In a network jack, eight blades stand on a board; this part guides the wires onto them. In mm, z is up from the board's top, y back from the part's middle.

1. Blades: 0.45 thick, 2.4 wide, 9.4 high, heels 3 wide up to z 3.8; at x ±4.6, y ±2.6 and ±6.1, square to x.
2. Wires: insulation 0.9 to 1.0, laid along x and punched down; jacket 5 to 5.5, from the rear. Pulls must not reach the blades.
3. Housing, entered from the rear: walls 12.2 apart, tops at z 4.1; from z 1.55 down to z 0, 13.6 apart; behind the board, at least 10.6 apart down to z -1.6. Wall pockets 13 across end at y -2.5, 2.5 and 7.5.
4. The board ends at y 7.6 and must not slide back.
5. A contact bar, 8.4 x 2.5, reaches in to y -6.7.
6. Cover: barbs 11.5 apart at z 7.2; front tongue 6 wide, down to z 9.2; a rib 1.2 square over each wire, inside the blades, down to z 6.7. Reversed, it must not shut.
7. UL 94 V-0; 2,000,000 a year.

Wires come in from a channel between two rows of towers and leave at the sides. I mould the block in V-0 ABS, pulled along the towers, with a slide at each side for the waist, its barbs and the ledges that hold the cover.

The deck rests on the housing's walls. Below it a hollow waist 12 mm wide clears the blades' heels, and three ramped barbs a side snap into the pockets. A lip behind the board keeps it in. Funnels lead the blades into slits with 0.1 mm of play all round.

Each wire slot narrows to 0.7 mm, so it pinches the insulation. Between the wires of a pair the tower is pointed, to split them. At the rear, two jaws 4.3 mm apart squeeze the jacket and take the cable's pull. They reach z 10, above the cover's front tongue, so a reversed cover stops 0.8 mm short. The middle towers have a ledge on their outer faces for the cover's barbs.

The model, in FreeCAD:

```python
"""Terminal block."""

import math

import FreeCAD as App
import Part
from FreeCAD import Vector

DRAFT, PLAY, SLACK, EDGE_R, WALL = 0.5, 0.1, 0.25, 0.3, 1.1
NOSE_W = 14.6
TRAY_TOP = 11.2
FLOOR_Z = 5.5
BOARD_T = 1.2
BOARD_Z = 5.9
BOARD_TOP = BOARD_Z + BOARD_T
CARRIER_W = 10.4
CARRIER_H = 2.5
BAR_W = 8.4
FOOT_H = 1.3
BLOCK_L, DECK_Z, DECK_TOP = 18, TRAY_TOP - BOARD_TOP, 5.8
ROW_X, TOWER_W, TOWER_H, POINT_H, POINT_LAND = 4.6, 3, 5.9, 1.9, 0.5
PAIR_Y, WIRE_PITCH, SLOT_FLOOR, PINCH_W, PINCH_H = 4.35, 3.5, 0.6, 0.7, 0.6
SLOT_TOP, SLOT_W = 1.45, 1.35  # wider inside the blades, for ribs of the cap that fill
JAW_GAP, JAW_H = 4.3, 4.2  # for a jacket of 5 to 5.5
WIRE_Y = [pair + side * WIRE_PITCH / 2 for pair in (-PAIR_Y, PAIR_Y) for side in (-1, 1)]
TERMINALS = [(x, y) for x in (ROW_X, -ROW_X) for y in WIRE_Y]
DETENT_W, DETENT_Z, DETENT_D, DETENT_RAMP = 2, 1.4, 0.45, 0.7
WAIST_W, FOOT_W, BARB_Y, BARB_L, BARB_H, BARB_D = 12, 13.4, (-2.6, 2.4, 7.4), 1.8, 1.6, 0.45
BLADE_W, BLADE_T = 2.4, 0.45
HEEL_W = 3
FUNNEL_H = 0.5
HOLLOW_X, HOLLOW_L = ROW_X + BLADE_T / 2 + PLAY, BLOCK_L - 2 * WALL - 3 * PLAY
SKIRT_T = 1.1
TONGUE_W = 6
SKIRT_X = NOSE_W / 2 - SKIRT_T
TONGUE_Y = (BLOCK_L - WALL) / 2 - PLAY

ORIGIN, X_AXIS, Y_AXIS = Vector(0, 0, 0), Vector(1, 0, 0), Vector(0, 1, 0)


def drafted(width, length, height, taper, z=DECK_Z):
    """A block from z, by default the deck's underside, up or down, that narrows (or widens, if taper < 0) on its way."""
    change = abs(height) * math.tan(math.radians(taper))
    x, y = width / 2, length / 2
    wedge = Part.makeWedge(
        -x, 0, -y, change - y, change - x,
        x, abs(height), y, y - change, x - change,
    )
    return wedge.rotated(ORIGIN, X_AXIS, math.copysign(90, height)).translated(Vector(0, 0, z))


def prism(points, direction):
    """A closed outline, extruded."""
    return Part.Face(Part.makePolygon(points + points[:1])).extrude(direction)


# deck
block = Part.makeBox(NOSE_W, BLOCK_L, DECK_TOP - DECK_Z, Vector(-NOSE_W / 2, -BLOCK_L / 2, DECK_Z))
block = block.makeFillet(
    EDGE_R,
    [e for e in block.Edges if abs(e.Vertexes[0].Y - e.Vertexes[1].Y) > BLOCK_L / 2],
)

# hollow waist with feet and barbs for the tray, and a lip behind the board
foot_l = BLOCK_L - 2 * EDGE_R
block = block.fuse(drafted(WAIST_W, BLOCK_L, -DECK_Z, DRAFT))
block = block.fuse(Part.makeBox(FOOT_W, foot_l, FOOT_H, Vector(-FOOT_W / 2, -foot_l / 2, 0)))
block = block.cut(drafted(2 * HOLLOW_X, HOLLOW_L, -DECK_Z, -DRAFT)).removeSplitter()
hollow_edges = [
    e for e in block.Edges
    if abs(e.CenterOfMass.x) < HOLLOW_X + PLAY
    and abs(e.CenterOfMass.y) < 1
    and abs(e.CenterOfMass.z) < PLAY
]
block = block.makeChamfer(EDGE_R, hollow_edges)
block = block.cut(  # a gap for the carrier's bar
    Part.makeBox(
        BAR_W + 2 * SLACK, BLOCK_L / 2, CARRIER_H + PLAY,
        Vector(-BAR_W / 2 - SLACK, -HOLLOW_L / 2 - BLOCK_L / 4, 0),
    )
)
block = block.fuse(
    Part.makeBox(
        CARRIER_W, WALL, BOARD_TOP - FLOOR_Z,
        Vector(-CARRIER_W / 2, BLOCK_L / 2 - WALL - PLAY, FLOOR_Z - BOARD_TOP),
    )
)
barb = prism(
    [
        Vector(WAIST_W / 2 + x, y, DECK_Z)
        for x, y in [(-PLAY, -BARB_L), (BARB_D, -EDGE_R), (BARB_D, 0), (-PLAY, 0)]
    ],
    Vector(0, 0, -BARB_H),
)
barbs = (barb, barb.mirror(ORIGIN, X_AXIS))
for y in BARB_Y:
    for barb in barbs:
        block = block.fuse(barb.translated(Vector(0, y, 0)))

# two rows of towers; a point between its wire slots splits each pair
tower = drafted(TOWER_W, BLOCK_L, TOWER_H, DRAFT, DECK_TOP)
for x in (-ROW_X, ROW_X):
    block = block.fuse(tower.translated(Vector(x, 0, 0)))
block = block.removeSplitter()

# the slots pinch the insulation: outside the blades as soon as a wire is laid in, inside them once it is punched down
y, lip = WIRE_PITCH / 2, TOWER_H - POINT_H
outline = [
    (y - SLOT_FLOOR / 2, 0), (y + SLOT_FLOOR / 2, 0), (y + PINCH_W / 2, PINCH_H),
    (y + (PINCH_W + PLAY) / 2, lip), (y + SLOT_TOP / 2, TOWER_H),
    (POINT_LAND / 2, TOWER_H), (y - (PINCH_W + PLAY) / 2, lip), (y - PINCH_W / 2, PINCH_H),
]
outer_slot = prism(
    [Vector(-NOSE_W / 2, PAIR_Y + v, DECK_TOP + w) for v, w in outline],
    Vector(NOSE_W, 0, 0),
)
for slot in (outer_slot, outer_slot.mirror(Vector(0, PAIR_Y, 0), Y_AXIS)):
    block = block.cut(slot).cut(slot.mirror(ORIGIN, Y_AXIS))
outline = [
    (-PINCH_W / 2, PINCH_H), (PINCH_W / 2, PINCH_H), (SLOT_W / 2, 2 * PINCH_H), (SLOT_TOP / 2, TOWER_H),
    (-SLOT_TOP / 2, TOWER_H), (-SLOT_W / 2, 2 * PINCH_H),
]
inner_slot = prism([Vector(-ROW_X, v, DECK_TOP + w) for v, w in outline], Vector(2 * ROW_X, 0, 0))
for y in WIRE_Y:
    block = block.cut(inner_slot.translated(Vector(0, y, 0)))
block = block.removeSplitter()

# two jaws squeeze the cable's jacket, and keep a cap that is the wrong way round from shutting
jaw = drafted(TOWER_W / 2, WALL, JAW_H, DRAFT, DECK_TOP).translated(
    Vector((JAW_GAP + TOWER_W / 2) / 2, TONGUE_Y, 0)
)
jaw_top = max(jaw.Faces, key=lambda f: f.CenterOfMass.z)
jaw = jaw.makeChamfer(DETENT_RAMP, [min(jaw_top.Edges, key=lambda e: e.CenterOfMass.x)])
block = block.fuse(jaw).fuse(jaw.mirror(ORIGIN, X_AXIS))

# slits for the blades, and the opening in the cable channel
slit_h = DECK_TOP + TOWER_H - DECK_Z
slit = drafted(BLADE_T + 2 * PLAY, BLADE_W + 2 * PLAY, slit_h, -DRAFT)
for x, y in TERMINALS:
    block = block.cut(slit.translated(Vector(x, y, 0)))
block = block.cut(drafted(TONGUE_W, DETENT_W, slit_h, -DRAFT))

# funnels lead the blades in
funnel = drafted(BLADE_T + 2 * PLAY + EDGE_R, HEEL_W + 2 * PLAY, FUNNEL_H, 30)
for x, y in TERMINALS:
    block = block.cut(funnel.translated(Vector(x - math.copysign(EDGE_R / 2, x), y, 0)))

# detents for the cap, each under a ramp
x, z = SKIRT_X - DETENT_D - PLAY, DECK_TOP + DETENT_Z
for points in (
    [(x, DECK_TOP), (SKIRT_X, DECK_TOP), (SKIRT_X, z + DETENT_RAMP + PLAY), (x, z - PLAY / 2)],
    [(SKIRT_X, z + DETENT_RAMP), (SKIRT_X, DECK_TOP + TOWER_H), (x, DECK_TOP + TOWER_H)],
):
    recess = prism([Vector(u, -DETENT_W / 2, w) for u, w in points], Vector(0, DETENT_W, 0))
    block = block.cut(recess).cut(recess.mirror(ORIGIN, X_AXIS))

result = block.removeSplitter()
Part.show(result)
```
